Each end of a turntable's pitch axis carries a motor or an encoder with a slip ring, and needs a cover that a technician can take off. Datum: the centre of the fork head's flat outer face, y up.

- Head outline, which the cover should continue: 248 x 248 mm; flat top 144 mm wide, sides straight from y = 67 to -97, flat bottom 186 mm wide.
- On the face: a round flange, 232 mm across and 14 mm thick, with a radial M4 hole at top and bottom, 7 mm off the face.
- Behind the cover: parts reach 59 mm from the face. Cables come through 24 mm holes at x = ±72, y = -106.
- The face is 400 mm from the vertical axis, and nothing may pass 550 mm from it.
- The cover turns at up to 200°/s. Clean laboratory.
- 40 a year.

A deep shell that carries on the casting's shape is itself best cast. Forty a year pay for a simple sand pattern but not for a die, and A356 keeps the weight at the end of the arm low.

The shell is 73 mm long with a 6 mm wall, so its inside is 67 mm deep and clears the parts by 8 mm. Its far corners run 488 mm from the vertical axis.

Four round ribs grow inward, one from the middle of each side. One cut bores them to 232.2 mm, which centres the cover on the flange without any further register, and they leave the lower corners free for the cables. At the top and bottom ribs the wall is about 8 mm thick, and there two countersunk M4 screws go in radially. The end face stays plain. The rim is milled flat; the sides have 1° of draft.

CAD program (build123d, mm):

```python
"""Pitch cover."""

import math
from functools import cache
from types import SimpleNamespace as Sizes
from typing import NamedTuple
from build123d import *

THREAD_PITCH = {3: 0.5, 4: 0.7, 5: 0.8, 6: 1, 8: 1.25, 10: 1.5, 12: 1.75}
TAP_DRILL = {3: 2.5, 4: 3.3, 5: 4.2, 6: 5, 8: 6.8, 10: 8.5, 12: 10.2}
CLEARANCE = {3: 3.4, 4: 4.5, 5: 5.5, 6: 6.6, 8: 9, 10: 11}
COUNTERBORE = {6: 11, 8: 15}
SUNK_HEAD = {3: (6.72, 2), 4: (8.96, 2.5)}  # ISO 10642: head, key
DRAFT = 1  # degrees, on the castings
STOCK = 3  # on cast faces that are machined
CORE_R = 3  # in the castings' inside corners
LEAN = math.tan(math.radians(DRAFT))
DOWN = (Align.CENTER, Align.CENTER, Align.MAX)


class Holes(NamedTuple):
    """Like holes, drilled from one face. kind: tap (blind), tap through, clear, counterbore, countersink, ream or plain. fine: a fine thread's pitch."""
    kind: str
    size: float
    face: Plane
    spots: list
    depth: float
    head: float = 0
    fine: float = 0


def circle_of(diameter, count, start=0):
    turns = [math.radians(start + 360 * k / count) for k in range(count)]
    return [(diameter / 2 * math.cos(t), diameter / 2 * math.sin(t)) for t in turns]


def top(z):
    return Plane.XY.offset(z)


def under(z):
    return Plane((0, 0, z), x_dir=(1, 0, 0), z_dir=(0, 0, -1))


def joint(**given):
    """A trunnion joint. z runs outward along its axis from the face of the frame that it carries."""
    j = Sizes(**given)
    j.spacer = 2
    j.lip = j.gap + 1
    j.pair = j.lip + 7
    j.pair_end = j.pair + 2 * j.bearing[2]
    j.mouth = j.pair_end + 6
    j.step = j.mouth - j.cartridge_flange
    j.cartridge_bore = j.bearing[1] + j.cartridge_ease  # the bore closes as the cartridge is pressed in, and the floating pair must still slide
    j.shoulder = j.pair_end + j.nut[4] + 2
    j.end = j.shoulder + j.stub
    j.seat_top = j.face + j.seat_flange
    j.stack_end = j.stack_at + j.motor.stack
    j.trunnion_screws = circle_of(j.flange_circle, 8, 22.5)
    j.dowel = circle_of(j.flange_circle, j.dowels, 90)
    j.cartridge_screws = circle_of(j.cartridge_circle, 6, 30)
    j.gland_screws = circle_of(j.gland_circle, 6)
    j.seat_screws = circle_of(j.seat_circle, *j.seat_pattern)
    j.clamp_screws = circle_of(j.clamp_circle, 4, 45)
    j.stator_screws = circle_of((j.motor.d + j.jacket_d) / 2, 6, 30)
    return j


PITCH = joint(
    reach=285, gap=22, face=115, bearing=(70, 110, 20), nut=(70, 2, 92, 85, 15),  # 7014
    spigot_d=70, spigot_over=-0.06, dowels=2, spigot=8, flange_d=120, flange=12, flange_circle=100, flange_screw=8, collar_d=80,
    stub_d=60, stub=28, bore=40, end_circle=50, end_screw=5,
    cartridge_d=130, cartridge_ease=0.02, cartridge_flange_d=168, cartridge_flange=14, cartridge_circle=150, cartridge_screw=6,
    gland_d=134, gland_bore=98, gland_circle=122, gland_screw=5,
    seat_d=180, seat_flange_d=232, seat_flange=14, seat_circle=206, seat_screw=6, seat_pattern=(6, 0), jacket_d=189, stator_screw=4, stator_pin=14,
    motor=Sizes(d=165, stack=50, gap_d=122, bore=98, head=8, rim=3, slots=24, poles=28, socket=304), stack_at=98,
    hub_bore=70, clamp_circle=84, clamp_screw=4,
    encoder_d=120, encoder_flange_d=146, encoder_hub_d=72, encoder_circle=134, encoder_screw=4, encoder_socket=(104, 14), encoder_clamp_d=88,
    ring_l=140, ring_circle=80, head_d=70, head_end=34, plugs=("User", "Signal", "Power"), plug_turn=180, tab_angle=124, post_r=50)
ARM_HALF = 93
HEAD, HEAD_CROWN, HEAD_SHOULDER, HEAD_HIP = 124, 72, 67, -97  # half sizes and the heights where the chamfers begin
COVER_L, COVER_WALL, COVER_RIB, COVER_EDGE = 73, 6, 30, 3


def rounded(points, radii):
    """A polygon with its corners rounded."""
    with BuildSketch() as sketch:
        Polygon(*points, align=None)
        for point, radius in zip(points, radii):
            if radius:
                fillet(sketch.vertices().sort_by_distance((*point, 0))[0], radius)
    return sketch.sketch


def mirrored(half):
    """The outline whose right half is given from the bottom up."""
    return [*half, *[(-x, y) for x, y in reversed(half) if x]]


def drill(groups):
    """Cuts groups of holes into the part that is being built."""
    cuts = []
    for h in groups:
        with BuildPart() as hole:
            Cylinder((CLEARANCE[h.size] if h.kind in ("clear", "counterbore", "countersink") else h.size) / 2, h.depth, align=DOWN)
            if h.kind == "tap":
                Cylinder(TAP_DRILL[h.size] / 2, h.depth + 3 * THREAD_PITCH[h.size], align=DOWN)
            if h.kind == "counterbore":
                Cylinder(COUNTERBORE[h.size] / 2, h.head, align=DOWN)
            if h.kind == "countersink":
                Cone(0, SUNK_HEAD[h.size][0] / 2, SUNK_HEAD[h.size][0] / 2, align=DOWN)
        cuts += [h.face.location * Pos(*spot) * hole.part for spot in h.spots]
    if cuts:
        add(cuts, mode=Mode.SUBTRACT)


class Bore(NamedTuple):
    """A round recess that is milled into a face; over: how far the cut reaches above that face; lead: chamfer at its mouth;
    ground: finished in line with its fellow, on its floor too if it has no depth."""
    face: Plane
    d: float
    depth: float
    over: float = 0
    lead: float = 0
    ground: bool = False


def bore(recesses):
    cuts = []
    for b in recesses:
        with BuildPart() as recess:
            with Locations(top(b.over)):
                Cylinder(b.d / 2, b.depth + b.over, align=DOWN)
            if b.lead:
                Cone(b.d / 2, b.d / 2 + b.lead, b.lead, align=DOWN)
        cuts.append(b.face.location * recess.part)
    add(cuts, mode=Mode.SUBTRACT)


def head_outline(over=0):
    return mirrored([(ARM_HALF, -HEAD), (HEAD, HEAD_HIP), (HEAD, HEAD_SHOULDER),
                     (HEAD_CROWN - over * (HEAD - HEAD_CROWN) / (HEAD - HEAD_SHOULDER), HEAD + over)])


@cache
def cover_body():
    with BuildPart() as body:
        extrude(top(-STOCK) * rounded(head_outline(), [COVER_EDGE + 1] * 8), amount=COVER_L + STOCK, taper=DRAFT)
        fillet(body.faces().sort_by(Axis.Z)[-1].edges(), COVER_EDGE)
    return body.part


@cache
def cover_room():
    with BuildPart() as room:
        with BuildSketch(top(-STOCK - 1)):
            Polygon(*head_outline(), align=None)
            offset(amount=-COVER_WALL, kind=Kind.INTERSECTION)
            with PolarLocations(PITCH.seat_flange_d / 2 - STOCK + COVER_RIB, 4):  # four round ribs centre the cover on the seat's flange
                Circle(COVER_RIB, mode=Mode.SUBTRACT)
            fillet(vertices(), CORE_R + 2)
        extrude(amount=COVER_L - COVER_WALL + STOCK + 1, taper=DRAFT)
        fillet(room.faces().sort_by(Axis.Z)[-1].edges(), CORE_R)
    return room.part


COVER_SCREW_AT = PITCH.seat_flange / 2
COVER_SCREW_FACES = [Plane((0, s * (HEAD - COVER_SCREW_AT * LEAN), COVER_SCREW_AT), x_dir=(1, 0, 0), z_dir=(0, s, 0)) for s in (1, -1)]
COVER_BORES = [Bore(under(0), PITCH.seat_flange_d + 0.2, PITCH.seat_flange + 1)]
COVER_HOLES = [Holes("countersink", 4, f, [(0, 0)], HEAD - PITCH.seat_flange_d / 2 + 1) for f in COVER_SCREW_FACES]

with BuildPart() as cover:
    add(cover_body())
    add(cover_room(), mode=Mode.SUBTRACT)
    split(bisect_by=Plane.XY, keep=Keep.TOP)
    bore(COVER_BORES)
    drill(COVER_HOLES)

result = cover.part
```
